- It holds back an insert's flange while a mandrel pulls through it, and its setting fixes where the pull starts.
- Datum (mm): z = 0 at the face that meets the insert, z up into the tool.
- Tool body: M8 x 0.75, thread from z = 17.7 to 29.7 at the outermost setting. The part must wind in by at least 5 from there, by hand.
- Lock nut: 6.8 thick, 13 across flats, between this part and the body.
- Mandrel: M4 thread, sliding and turning inside.
- An M6 version with a 6.1 bore shares the same outside.
- A folded edge may stand 12 from the axis.
- Load: 7.5 kN compression.
- Need: 20,000 a year of the M4 size.

The M6 version sets the limits, because its 6.1 mm bore leaves little wall inside an M8 thread. The relief beside the disc is therefore cut only to the thread's root, 7.08 mm. That keeps 10.1 mm², or 740 MPa at 7.5 kN, which 42CrMo4 hardened to 46 HRC can bear. The M4 piece, with its 4.2 mm bore, sees about 290 MPa.

The shank is 25.5 mm long, so it fills the body's whole thread at the outermost setting. Wound in, it can go 6.7 mm further before the lock nut is caught between disc and body.

The disc is 14 mm across and 4.2 mm thick. It stays well inside the 12 mm to a folded edge, and its rim is knurled for setting by hand.

The piece is turned from bar, with the face that meets the insert cut last.

The model, in CadQuery:

```python
"""Nosepiece. z = 0 is the anvil face."""

import cadquery as cq

RELIEF = 2
NOSE_THREAD = 8
NOSE_ROOT = 7.08
NOSE_SHANK, NOSE_BORE = 25.5, 4.2  # the bore passes the M4 mandrel; the shank runs right through the nose
DISC_D = 14
DISC = 4.2
DISC_EDGE = 1

# The diamond knurl that is rolled on its disc is drawn smooth
nosepiece = cq.Workplane("XY").circle(DISC_D / 2).extrude(DISC).edges("%CIRCLE").fillet(DISC_EDGE)

# A fine thread under a shoulder: relief, thread and lead
nosepiece = (
    nosepiece.faces(">Z").workplane()
    .circle(NOSE_ROOT / 2).extrude(RELIEF)
    .faces(">Z").workplane()
    .circle(NOSE_THREAD / 2).extrude(NOSE_SHANK - RELIEF)
    .faces(">Z").edges().chamfer((NOSE_THREAD - NOSE_ROOT) / 2)
    .faces(">Z").workplane()
    .hole(NOSE_BORE)
)

result = nosepiece
```
